On the elbow of a welding robot sits a cable box, open at the top, where two trunk cables divide into branches. This part closes it. Measured from the rear left of the box's four M5 threads, the others lie 50 mm right, 132 mm forward, and at both. The opening runs from 2 to 49 mm right and from 9 to 106 forward, and a thin foam seal lies round it. Each trunk ends in a distributor block, 26 by 44 mm and 20 high, with two M3 threads 34 apart in its top; a fitter has to reach the branch plugs on its underside. The closing part must be earthed by an M4 screw. IP54 applies, and 400 are needed a year.

The branch plugs are on the blocks' undersides, so I hang both blocks from the lid. When it is lifted, they come up with it, and the plugs can be reached in the hand instead of deep in the box.

The blocks stand in line, 49 mm apart, 23 mm to the right of the datum screw. Together they take 93 mm of the 97 mm opening. Each is held by two M3 screws from above, through 3.4 mm holes. The earth screw has a tapped M4 hole beside them, so it needs no loose nut.

The lid is a flat plate of 2 mm steel, 70 by 151 mm with 9 mm corners, which covers the seal's whole land. It is laser cut, tapped and powder coated. The M4 thread and a 12 mm spot round it on the underside are masked from the coat, so that the earth lug lies on bare steel. Four 5.5 mm holes fit the box's threads.

CAD program (build123d, mm):

```python
"""Lid. x points right and y forward; the brief's datum thread lies at (98, 141), and the lid's underside at z = 0."""

import math
from dataclasses import dataclass
from build123d import *

PITCH = {3: 0.5, 4: 0.7, 5: 0.8, 6: 1, 8: 1.25, 10: 1.5, 12: 1.75}
CLEAR = {3: 3.4, 4: 4.5, 5: 5.5, 6: 6.6, 8: 9, 10: 11, 12: 13.5}
POINT = 140  # drill point
LEFT, RIGHT, BACK, FORE, DOWN, UP = (Vector(*v) for v in [(-1, 0, 0), (1, 0, 0), (0, -1, 0), (0, 1, 0), (0, 0, -1), (0, 0, 1)])
LID, PLATE_T = (88, 158, 132, 283), 2
TRUNK_PLUGS, TRUNK_PLUG_HOLES, LID_EARTH = [(121, 174), (121, 223)], 17, (141, 212)


def level(z):
    """Sketch plane for (x, y)."""
    return Plane.XY.offset(z)


def facing(at, out):
    return Plane(origin=at, x_dir=FORE if abs(out.X) > 0.9 else RIGHT, z_dir=out)


def outline(plane, corners):
    """A face through corners (u, v) or (u, v, radius)."""
    spots, turns = [Vector(*c[:2]) for c in corners], []
    for k, (corner, p) in enumerate(zip(corners, spots)):
        a, b = (spots[k - 1] - p).normalized(), (spots[(k + 1) % len(spots)] - p).normalized()
        half, r = math.radians(a.get_angle(b)) / 2, corner[2] if len(corner) > 2 else 0
        turns.append((p + a * (r / math.tan(half)), p + (a + b).normalized() * (r / math.sin(half) - r), p + b * (r / math.tan(half))) if r else (p,))
    edges = []
    for turn, after in zip(turns, turns[1:] + turns[:1]):
        edges += [Edge.make_three_point_arc(*turn)] if len(turn) > 1 else []
        edges += [Edge.make_line(turn[-1], after[0])] if (turn[-1] - after[0]).length > 1e-6 else []
    return plane * Face(Wire(edges))


def oblong(u0, u1, v0, v1, r=0):
    return [(u0, v0, r), (u1, v0, r), (u1, v1, r), (u0, v1, r)]


def prism(face, way, length, edge=0):
    """A face drawn out along way, with the far edges rounded."""
    solid = Solid.extrude(face, way * length)
    return solid.fillet(edge, solid.faces().sort_by(Axis((0, 0, 0), way))[-1].edges()) if edge else solid


def rod(at, way, d, length, edge=0):
    return prism(Face(Wire.make_circle(d / 2, facing(at, way))), way, length, edge)


def turned(profile, at=(0, 0, 0), way=UP):
    """A profile of (diameter, height) or (diameter, height, corner radius), revolved."""
    return facing(at, way) * Solid.revolve(outline(Plane.XZ, [(p[0] / 2, *p[1:]) for p in profile]), 360, Axis.Z)


@dataclass
class Holes:
    """Holes of one kind: drill, tap (d is the thread), ream, or flat (a counterbore). `depth` is that of the full size."""
    name: str
    at: list
    out: Vector
    kind: str
    d: float
    depth: float
    over: float = 0

    @property
    def drill(self):
        return round(self.d - PITCH[self.d] + 0.01, 1) if self.kind == "tap" else round(self.d - 0.2, 1) if self.kind == "ream" else self.d

    @property
    def drilled(self):
        return self.depth + (2 * PITCH[self.d] if self.kind == "tap" else 1 if self.kind == "ream" else 0)

    @property
    def tip(self):
        return self.drilled + (0 if self.kind == "flat" else self.drill / 2 / math.tan(math.radians(POINT / 2)))

    def solids(self):
        step = [(self.drill, -self.depth), (self.d, -self.depth)] if self.drill < self.d else []
        return [turned([(0, -self.tip), (self.drill, -self.drilled), *step, (self.d, self.over), (0, self.over)], p, self.out) for p in self.at]


def bore(points, out, d, depth, over=0):
    """Plain holes in the piece that is being built."""
    add([rod(Vector(p) + out * over, -out, d, depth + over) for p in points], mode=Mode.SUBTRACT)


def machine(cuts):
    """Takes the features off the piece that is being built."""
    for cut in cuts:
        add(cut.solids(), mode=Mode.SUBTRACT, clean=False)


LID_SCREWS = [(x, y) for x in (LID[0] + 10, LID[1] - 10) for y in (LID[2] + 9, LID[3] - 10)]
LID_TAPS = [Holes("earth screw", [(*LID_EARTH, PLATE_T)], UP, "tap", 4, PLATE_T + 2)]

with BuildPart() as lid:
    extrude(outline(level(0), oblong(*LID, 9)), PLATE_T, UP)
    bore([(x, y, PLATE_T) for x, y in LID_SCREWS], UP, CLEAR[5], PLATE_T)
    bore([(x, y + dy, PLATE_T) for x, y in TRUNK_PLUGS for dy in (-TRUNK_PLUG_HOLES, TRUNK_PLUG_HOLES)], UP, CLEAR[3], PLATE_T)
    machine(LID_TAPS)

result = lid.part
```
